- Braces the foot of a robot's steel column where it is welded to a round flange. Two stand on each side of the column, 206 mm apart from front to rear.
- Column side: flat, 8 mm thick, upright.
- Flange: level, 25 mm thick. It reaches at least 59 mm out from the column's side where the ribs stand.
- The column's back has a door 190 mm wide, open from the flange up to 415 mm, so the box is weakest there.
- Load: up to 4,000 N m tilting the column forwards, reversing in part with every pick.
- A service cover on the column's side ends 3 mm from the rear rib.
- 800 a year. Painted with the column.

The door opens the box section for its lowest 415 mm, so I make the rib 565 mm high. It then hands its load back to the column 150 mm above the door, where the section is whole.

If the ribs took the whole moment alone, each would carry 4,000 / 0.206 / 2 = 9.7 kN. At the foot it is 44 x 10 mm, which makes 22 MPa.

The 44 mm foot leaves at least 15 mm of flange outside it for the weld. From 20 mm up, the outer edge slopes in to 24 mm at the top, so the stiffness falls on the way up. It still ends in a step of 24 mm, which draws stress to the end of the weld. But the whole column has a second moment of area of about 130 million mm4 there, and the rear rib stands 120 mm from its neutral axis. That makes 4,000,000 x 120 / 130,000,000 = 3.7 MPa in the column's side, too little to crack the weld. The top corner is rounded by 4 mm.

It is a flat laser-cut piece of S235, the same steel as the column, and has no holes or bends. One shape serves all four places.

The service cover leaves only 3 mm for a weld on the front face of the rear rib, and a fillet with a 3 mm throat is 4.2 mm wide, so it would run 1.2 mm under the cover's edge. From 70 to 270 mm up, beside the cover, I have the rear rib welded to the column on its rear face only. That is strong enough: even if the rear face alone were welded over the whole height, the 9.7 kN would make 9,700 / (565 x 3) = 5.7 MPa in the weld.

The model, in build123d:

```python
"""Foot rib, drawn lying flat: x runs out from the column's side, y up from the flange."""

from build123d import *

FOOT_RIB_T = 10
FOOT_RIB_H = 565


def outline(*points):
    """A flat shape; a third number rounds that corner."""
    area = sum(a[0] * b[1] - a[1] * b[0] for a, b in zip(points, points[1:] + points[:1]))
    face = Face(Wire.make_polygon([tuple(p[:2]) for p in (points if area > 0 else points[::-1])]))
    for x, y, radius in (p for p in points if len(p) > 2 and p[2]):
        face = face.fillet_2d(radius, [face.vertices().sort_by_distance((x, y, 0))[0]])
    return face


# Rear ribs: from y = 70 to 270, weld to the column on the rear face only; the service cover ends 3 mm from the front face.
with BuildPart() as rib:
    extrude(outline((0, 0), (44, 0), (44, 20), (24, FOOT_RIB_H, 4), (0, FOOT_RIB_H)), FOOT_RIB_T)

result = rib.part
```
